- Job: anchors the rear end of the linear actuator that raises a floor sweeper's side brushes.
- Datum: the actuator's rear pin axis, which lies across the machine; x forward, z up.
- Pin: shoulder screw with an 8 mm shoulder, 20 mm long, and an M6 thread 11 mm long. This part takes the thread.
- Actuator: its centre line runs forward, 10 mm beside this part's face. Its case starts 14 mm ahead of the pin and has a radius of 22 mm.
- Floor of the chassis: flat 6 mm steel plate, its top 34 mm below the pin.
- Load: 750 N forward or back at the pin, the actuator's full force.
- Indoors, dusty, dry.
- 600 a year.

The pin must stand 34 mm over the chassis and take 750 N from one side. A flat plate of 8 mm S235, laser-cut and welded on edge, does this without a bend, and is thick enough to tap M6.

The neck is 20 mm wide. Its front edge lies 10 mm ahead of the pin, so it clears the case by 4 mm. Just above the foot, 24 mm below the pin, bending is 750 × 24 / (8 × 20² / 6) = 34 MPa. The pull acts 14 mm beside the plate's middle, which adds about 32 MPa of twist. Both are low for this steel.

Lifting the brushes pulls the post forward, so the foot reaches 32 mm ahead of the pin and makes a 42 mm weld line. This toe is only 8 to 10 mm high and passes under the round case.

The part in OpenSCAD (millimetres):

```openscad
// Brush lift post, drawn lying flat: X is forward, Y is up, and the pin's axis passes through (61, 250). The face on z = 0 looks to the actuator.

$fn = 96;

DECK_Z = 210;
DECK_T = 6;
DECK_TOP = DECK_Z + DECK_T;
PLATE_T = 8;
EYE_THREAD = 6;
LIFT_CLOSED = 155;
BRUSH_EYE = [228, 250];
BRUSH_POST_X = BRUSH_EYE[0] - LIFT_CLOSED - 12;

function spot(corner) = [corner[0], corner[1]];
function unit(v) = v / norm(v);

// The points that round the corner at p, between its neighbours a and b.
function rounded(a, p, b, radius) =
    radius == 0 ? [p] :
    let (
        back = unit(a - p),
        ahead = unit(b - p),
        half = acos(back * ahead) / 2,
        centre = p + unit(back + ahead) * radius / sin(half),
        start = p + back * radius / tan(half) - centre,
        from = atan2(start[1], start[0]),
        turn = sign(cross(p - a, b - p)) * (180 - 2 * half),
        steps = ceil($fn * abs(turn) / 360)
    )
    [for (i = [0:steps])
        let (angle = from + turn * i / steps)
        centre + radius * [cos(angle), sin(angle)]];

// The face inside corners (u, v, radius).
module outline(corners) {
    n = len(corners);
    polygon([for (k = [0:n - 1])
        each rounded(spot(corners[(k + n - 1) % n]), spot(corners[k]),
                     spot(corners[(k + 1) % n]), corners[k][2])]);
}

// Round holes, as a flat cutter.
module holes_at(places, d) {
    for (place = places)
        translate(place) circle(d = d);
}

// A flat piece on z = 0, from its corners and its holes (places, diameter).
module plate(corners, t, holes = []) {
    linear_extrude(height = t)
        difference() {
            outline(corners);
            for (hole = holes)
                holes_at(hole[0], hole[1]);
        }
}

x = BRUSH_POST_X;
z = BRUSH_EYE[1];

plate([
    [x - 10, DECK_TOP, 0],
    [x + 32, DECK_TOP, 0],
    [x + 32, DECK_TOP + 8, 3],
    [x + 10, DECK_TOP + 10, 4],
    [x + 10, z + 10, 8],
    [x - 10, z + 10, 8]
], PLATE_T, [[[[x, z]], EYE_THREAD]]);
```
